Two cable harnesses rise out of a pipe in the middle of a robot's turret. They need holding, and a shield against falling parts. Datum: the pipe's axis and the flat pad round it; x across, y forward, z up; mm.

- Pad: four M6 threads at x = -92 and 72, y = -12 and 12. A seal of 100 diameter round the pipe stays free.
- A motor stands behind, from y = -41 backward.
- Both harnesses are held with their centres within 2 of y = 0, in block clamps 58 deep with two M6 screws 52 apart.
- Large clamp at x = -82, z = 208: its harness leaves toward -x, rising at 25 degrees. Small clamp at x = 20, z = 148: its harness runs upright.
- The large harness is tied again near x = -168, z = 57.
- A fitter may pull at the top with 300 N.
- 1,500 a year.

A bent sheet can be foot, wall and roof at once: one laser-cut blank with two bend lines. The wall's front face stands at y = -30.5. Half a clamp's depth, 29 mm, then brings both harnesses within 1.5 mm of the pipe's axis, and the wall's back still clears the motor by more than 5 mm.

Two feet, 50 and 36 mm wide, stand either side of the seal. They are the weak place. The guard stands 265 mm high, so that its roof covers the upper clamp, and 300 N at the top give 80 N m, on 86 x 4.76² / 6 = 325 mm³: 245 MPa. That rules out S235 and 3 mm sheet, so the guard is 4.76 mm S355.

The roof, 160 mm wide, reaches 89 mm forward over the harnesses where they turn. The clamps' holes take self-clinching M6 nuts, since the motor leaves no room for a spanner behind. A 6 x 14 mm slot in the side wing takes the tie. Four 9 mm holes are spare.

CAD program (CadQuery, mm):

```python
"""Cable guard. The pad's face lies at z = 330 here, so every z is 330 more than in the brief."""

import math
import cadquery as cq

CLEAR = {4: 4.5, 5: 5.5, 6: 6.6, 8: 9, 10: 11, 12: 13.5, 16: 17.5, 20: 24}
CLINCH = {4: (5.4, 7.9, 2), 6: (8.7, 11, 4)}  # self-clinching nuts: shank, body, height
CLAMP_SPAN = 52
PAD_Z = 330
GUARD_Y, GUARD_TOP, GUARD_ROOF, GUARD_FOOT, GUARD_SHEET, GUARD_BEND_R = -30.5, 595, 89, 56, 4.76, 7
GUARD_FEET = ((-116, -66), (54, 90))
GUARD_EDGE = [(98, 345, 4), (98, 488, 8), (54, 495, 8), (54, GUARD_TOP + 1), (-106, GUARD_TOP + 1), (-106, 505, 8), (-138, 478, 8), (-178, 425, 8), (-180, 345, 8)]
GUARD_SCREWS = [(x, y) for x in (-92, 72) for y in (-12, 12)]
GUARD_SPARE_HOLES = [(-157, 410), (-157, 367), (84, 459), (84, 408)]
GUARD_TIE_SLOT = (6, 14, 2, -168, 387)  # width, height, corner, x, z
GUARD_CLAMPS = [(-82, 538, 25), (20, 478, -90)]  # x, z, angle


def pair(x, z, angle, span):
    """Two places on the web, span apart, at an angle from upright."""
    a = math.radians(angle)
    return [(x + s * span / 2 * math.sin(a), z + s * span / 2 * math.cos(a)) for s in (-1, 1)]


def guard_outline(bottom):
    """The guard seen along y, its two feet ending at bottom."""
    sill = GUARD_EDGE[0][1]
    feet = [p for a, b in GUARD_FEET for p in ((a, sill), (a, bottom), (b, bottom), (b, sill))]
    body = cq.Workplane("XZ").polyline([p[:2] for p in GUARD_EDGE] + feet).close().extrude(100, both=True)
    for x, z, radius in [p for p in GUARD_EDGE if len(p) == 3]:
        body = body.edges(cq.selectors.NearestToPointSelector((x, 0, z))).fillet(radius)
    return body


# bent sheet: foot, web and roof
foot, roof, back = PAD_Z + GUARD_SHEET, GUARD_TOP - GUARD_SHEET, GUARD_Y - GUARD_SHEET
guard = (
    cq.Workplane("YZ")
    .polyline([
        (GUARD_Y + GUARD_FOOT, PAD_Z), (back, PAD_Z), (back, GUARD_TOP), (GUARD_Y + GUARD_ROOF, GUARD_TOP),
        (GUARD_Y + GUARD_ROOF, roof), (GUARD_Y, roof), (GUARD_Y, foot), (GUARD_Y + GUARD_FOOT, foot),
    ])
    .close()
    .extrude(200, both=True)
)
guard = guard.edges("|X").filter(lambda e: abs(e.Center().y - GUARD_Y) < 0.01).fillet(GUARD_BEND_R)
guard = guard.edges("|X").edges("<Y").fillet(GUARD_BEND_R + GUARD_SHEET)
guard = guard.intersect(guard_outline(PAD_Z - 1))

# holes in the feet
guard = guard.cut(
    cq.Workplane("XY", origin=(0, 0, PAD_Z - 1)).pushPoints(GUARD_SCREWS).circle(CLEAR[6] / 2).extrude(GUARD_SHEET + 2)
)

# holes in the web
guard = guard.cut(cq.Workplane("XZ").pushPoints(GUARD_SPARE_HOLES).circle(CLEAR[8] / 2).extrude(100))
width, height, corner, slot_x, slot_z = GUARD_TIE_SLOT
guard = guard.cut(
    cq.Workplane("XZ").center(slot_x, slot_z).rect(width, height).extrude(100).edges("|Y").fillet(corner)
)
clamp_screws = [p for c in GUARD_CLAMPS for p in pair(*c, CLAMP_SPAN)]
guard = guard.cut(cq.Workplane("XZ").pushPoints(clamp_screws).circle(CLINCH[6][0] / 2).extrude(100))

result = guard
```
